The front of a mower's outer shell: it sheds rain, meets trees first, and is much of what the buyer sees. Datum: ground under the rear axle; x forward, y left, z up, mm.

- Skirt below: six screw towers for 3.5 mm tapping screws, tops at (185, ±139, 148), (262, ±139, 136), (336, ±79, 124).
- Skirt's top edge, seen from the side: a broken line through x 85, z 181; x 143, z 119; x 280, z 107; x 375, z 103. From x 143 forward it carries 2 mm strips, with a lip of the same height across the nose, and this part stands on them. Behind x 143, leave a narrow seam.
- Rubber posts: at (250, ±45), 15 mm necks that grip a 3.5 mm edge with its top at z 174.
- Rear cover: rests on z 174, held from below at (274, ±18); its trims at (166, ±99), (230, ±84); all by 2.9 mm tapping screws. Outside the trough it ends at a line from (88, ±153) to (100, ±128).
- Sensor magnet: 10 x 5, underside at (280, 0, 152).
- Fixed console: comes up through this part, half width 66 to x 190, narrowing to 36 at x 218. The shell moves 7 back, 4 forward and 5 sideways around it.

Bumps average 66 N. Leave the nose open below z 126 for docking, 80 wide there and 106 at z 101. Stay within x 380, y ±170, z 230. 30,000 a year.

A visible part that lives in the sun and gets bumped is best injection moulded in ASA, coloured through so that scratches hardly show. The 3.5 mm wall suits the grooves of the rubber posts.

The outer walls lean in by 1.2 degrees at the sides, 5 at the corners and 8 at the nose, so two plates release the part without slides. Creases between the facets stiffen it.

A trough with its floor at z 174 takes the rear cover. The floor has a window for the console. With the shell pushed fully back, about 2 mm remain at the front of the window.

Six bosses under the roof meet the towers, and all screws enter from below, out of sight. Six ribs, about 2 mm thick at most under the roof and 1.4 at their lower edge, brace the sides; they are thinner than the wall to limit sink marks. A cup under the trough's floor takes the magnet, which is glued in because the cup opens downward, and a notch in the nose clears the docking opening.

CAD program (CadQuery, mm):

```python
"""Hood."""

import math
import cadquery as cq

WALL = 3.5
DRAFT = 1  # degrees, walls
RIB_DRAFT = 0.6  # degrees, ribs, bosses and bores
SHUT_OFF = 3  # degrees, edges along which the halves of a mould shut on each other
INSIDE_R = WALL / 2
SEAM_GAP = 0.5
ST35 = (2.8, 3.9, 8)
ST29 = (2.3, 3.3, 7)
SKIRT_Z = 105  # the level at which the hood's outline is given
SEAM = [(-175, 150), (-109, 150), (-52, 204), (53, 204), (85, 181), (143, 119), (280, 107), (375, 103)]  # the skirt's top edge, seen from the side
HOOD_SCREWS = [(185, 139, 148), (262, 139, 136), (336, 79, 124)]  # x, y, top of the tower
MOUTH = [(40, 126), (53, 101), (41, 70)]  # y, z of the docking opening
STRIP_THICK = 2
HOOD_PLAN = [(60, 154), (281, 154), (364, 83)]  # at SKIRT_Z
HOOD_LEANS = (1.2, 5, 8)  # side, corner, nose
HOOD_CREASE = [(88, 153, 185), (281, 153, 152), (360, 82, 140)]
HOOD_RIDGE = [(100, 128, 197), (266, 90, 186), (298, 45, 183)]  # the edge of the trough that takes the rear cover
HOOD_BLEND, CREASE_BLEND, HIP_BLEND = 32, 2.5, 70
TROUGH_Z = 174
HOOD_WINDOW = [(90, 84), (196, 76), (228, 41)]
SPINE_SCREWS = [(274, 18)]
HOOD_RIBS, HOOD_RIB_Z = (135, 205, 246), 156
LOUVRE_SCREWS = [(166, 99), (230, 84)]
FRONT_POST = (250, 45)
POST_NECK = 15
BUMP_MAGNET = (280, 0, 152)


def slope(degrees):
    return math.tan(math.radians(degrees))


def pairs(points):
    """Each point and its mirror image on the right side."""
    return [(p[0], side * p[1], *p[2:]) for p in points for side in (1, -1)]


def both(half):
    """The whole outline, counter-clockwise, from its left half."""
    return [(x, -y) for x, y in half] + list(half)[::-1]


def peg(at, z0, z1, d, lean=RIB_DRAFT):
    """A boss or a cored hole, d across at z0 and drafted toward z1."""
    h = abs(z1 - z0)
    cone = cq.Solid.makeCone(
        d / 2,
        d / 2 - h * slope(lean),
        h,
        cq.Vector(at[0], at[1], z0),
        cq.Vector(0, 0, math.copysign(1, z1 - z0)),
    )
    return cq.Workplane(obj=cone)


def bore(at, z0, z1, d):
    return cq.Workplane("XY", origin=(at[0], at[1], z0)).circle(d / 2).extrude(z1 - z0)


def under(line):
    """All that lies below a side view's broken line."""
    points = [(line[0][0], -20), (line[-1][0], -20), *line[::-1]]
    return cq.Workplane("XZ").polyline(points).close().extrude(200, both=True)


def facet(a, b, c):
    """The plane through three corners, facing up."""
    normal = (cq.Vector(b) - cq.Vector(a)).cross(cq.Vector(c) - cq.Vector(a))
    return cq.Plane(a, normal=normal if normal.z > 0 else normal * -1)


def side_wall(a, b, z, lean):
    """The plane over the stretch a to b of a left half outline, leaning in as it rises."""
    out = cq.Vector(0, 0, 1).cross(cq.Vector(b[0] - a[0], b[1] - a[1], 0)).normalized()
    return cq.Plane((a[0], a[1], z), normal=out + cq.Vector(0, 0, slope(lean)))


def walls(half, z, leans):
    """Rear wall, side walls and front wall of an outline."""
    line = [(half[0][0], 0), *half, (half[-1][0], 0)]
    return [side_wall(a, b, z, lean) for a, b, lean in zip(line, line[1:], leans)]


def lying(plane, edge):
    """Whether an edge lies in a plane or in its mirror image."""
    points = [edge.positionAt(t) for t in (0, 0.5, 1)]
    return all(abs((cq.Vector(p.x, abs(p.y), p.z) - plane.origin).dot(plane.zDir)) < 0.01 for p in points)


def faceted(planes, inset=0, blends=(), z=(30, 240)):
    """The body inside these planes and their mirror images. blends: (plane, plane, radius) for the edges that are rounded."""
    body = cq.Workplane("XY", origin=(-200, -200, z[0])).box(600, 400, z[1] - z[0], centered=False)
    planes = [cq.Plane(p.origin - p.zDir * inset, normal=p.zDir) for p in planes]
    for p in planes:
        beyond = cq.Workplane(p).rect(2000, 2000).extrude(1000)
        body = body.cut(beyond)
        if abs(p.zDir.y) > 1e-6:
            body = body.cut(beyond.mirror("XZ"))
    for i, j, radius in blends:
        edges = [e for e in body.edges().vals() if lying(planes[i], e) and lying(planes[j], e)]
        body = body.newObject(edges).fillet(radius - inset)
    return body


def ridges(body, where):
    """The sharp edges whose middle passes where(x, |y|, z)."""
    shape, found = body.val(), []
    for edge in body.edges().vals():
        p = edge.positionAt(0.5)
        if where(p.x, abs(p.y), p.z):
            faces = edge.ancestors(shape, "Face").Faces()
            if len(faces) == 2:
                a, b = (f.normalAt(p) for f in faces)
                if a.getAngle(b) > math.radians(15):
                    found.append(edge)
    return found


def hood_joint():
    """The plane in which hood and rear cover meet; it faces forward."""
    return side_wall(HOOD_CREASE[0], HOOD_RIDGE[0], HOOD_CREASE[0][2], SHUT_OFF)


def steep(face):
    normal = face.normalAt()
    return abs(normal.z) < 0.3 and normal.x > -0.5


def hood_dome(inset=0):
    rear, corner, nose = HOOD_CREASE
    sides = faceted(
        walls(HOOD_PLAN, SKIRT_Z, (0, *HOOD_LEANS)),
        inset,
        [(1, 2, HOOD_BLEND + 8), (2, 3, HOOD_BLEND - 10)],
        z=(95, 215),
    )
    tops = [
        facet(rear, corner, HOOD_RIDGE[1]),
        facet(corner, nose, HOOD_RIDGE[1]),
        facet(nose, (nose[0], 0, nose[2]), HOOD_RIDGE[2]),
    ]
    roof = faceted(
        [*tops, cq.Plane((0, 0, 210 + inset), normal=(0, 0, 1))],
        inset,
        [(0, 1, HIP_BLEND), (1, 2, HIP_BLEND)],
        z=(90, 240),
    )
    # The crease runs along the top of the side and front walls
    return (
        sides.intersect(roof)
        .faces()
        .filter(steep)
        .edges()
        .filter(lambda e: e.BoundingBox().zmin > 130 and e.Center().x > HOOD_PLAN[0][0] + 10)
        .fillet(INSIDE_R if inset else CREASE_BLEND)
    )


def trough(outset=0):
    a, b, c = HOOD_RIDGE
    planes = [side_wall(a, b, b[2], -2), side_wall(b, c, c[2], -30), side_wall(c, (c[0], 0), c[2], -25)]
    body = faceted(planes, -outset, [(0, 1, 6), (1, 2, 6)], z=(TROUGH_Z - outset, 230))
    return body.edges("<Z").filter(lambda e: e.Center().x > 0).fillet(INSIDE_R + outset)


def hood_hem():
    """The hood stands on the strips, and behind them a seam's width over the skirt."""
    return [(x, z + (STRIP_THICK if x >= SEAM[5][0] else SEAM_GAP)) for x, z in SEAM]


def hood_notch(reach=375):
    (y0, z0), (y1, z1), _ = MOUTH
    return (
        cq.Workplane("YZ", origin=(345, 0, 0))
        .polyline([(y1 + 3, z1 - 6), (y0, z0), (-y0, z0), (-y1 - 3, z1 - 6)])
        .close()
        .offset2D(1, "intersection")
        .extrude(reach - 345)
        .edges("|X and >Z")
        .fillet(7 + 1)
    )


bosses = pairs(HOOD_SCREWS)
floor = TROUGH_Z - WALL
inner_dome = hood_dome(WALL)
middle_dome = hood_dome(WALL / 2)
hood_core = middle_dome.cut(trough(WALL / 2))  # all that lies inside the middle of the hood's wall

hollow = inner_dome.cut(trough(WALL))
ridge = ridges(hollow, lambda x, y, z: z > TROUGH_Z and y < HOOD_RIDGE[0][1])
hollow = hollow.newObject(ridge).fillet(1)  # a small radius under the ridge, where a full one would sink

hood = hood_dome().cut(trough()).cut(hollow)
hood = hood.cut(under(hood_hem())).cut(faceted([hood_joint()], -SEAM_GAP)).cut(hood_notch())

window = both(HOOD_WINDOW)
hood = hood.cut(
    cq.Workplane("XY", origin=(0, 0, TROUGH_Z + 1))
    .placeSketch(cq.Sketch().polygon([*window, window[0]]).vertices().fillet(8))
    .extrude(floor - 1 - (TROUGH_Z + 1), taper=DRAFT)
)

# Ribs, screw bosses and the seat of the bump magnet
for x, y in pairs([(x, 122) for x in HOOD_RIBS]):
    rib = cq.Workplane("XY", origin=(x, y, 200)).rect(2.3, 70).extrude(HOOD_RIB_Z - 200, taper=RIB_DRAFT)
    hood = hood.union(rib.intersect(hood_core))
for b in bosses:
    hood = hood.union(peg(b, b[2], 190, ST35[2] - 1, -RIB_DRAFT).intersect(middle_dome))
for b in bosses:
    hood = hood.cut(bore(b, b[2], 190, ST35[0]).intersect(inner_dome))
hood = (
    hood.union(peg(BUMP_MAGNET, floor + 1, BUMP_MAGNET[2], 14.5))
    .cut(peg(BUMP_MAGNET, BUMP_MAGNET[2] + 4, floor, 8.6))
    .cut(bore(BUMP_MAGNET, BUMP_MAGNET[2], BUMP_MAGNET[2] + 5, 10.1))
)
holes = [(p, ST29[1]) for p in pairs(SPINE_SCREWS + LOUVRE_SCREWS)] + [(p, POST_NECK) for p in pairs([FRONT_POST])]
for p, d in holes:
    hood = hood.cut(bore(p, floor - 1, TROUGH_Z + 1, d))

result = hood
```
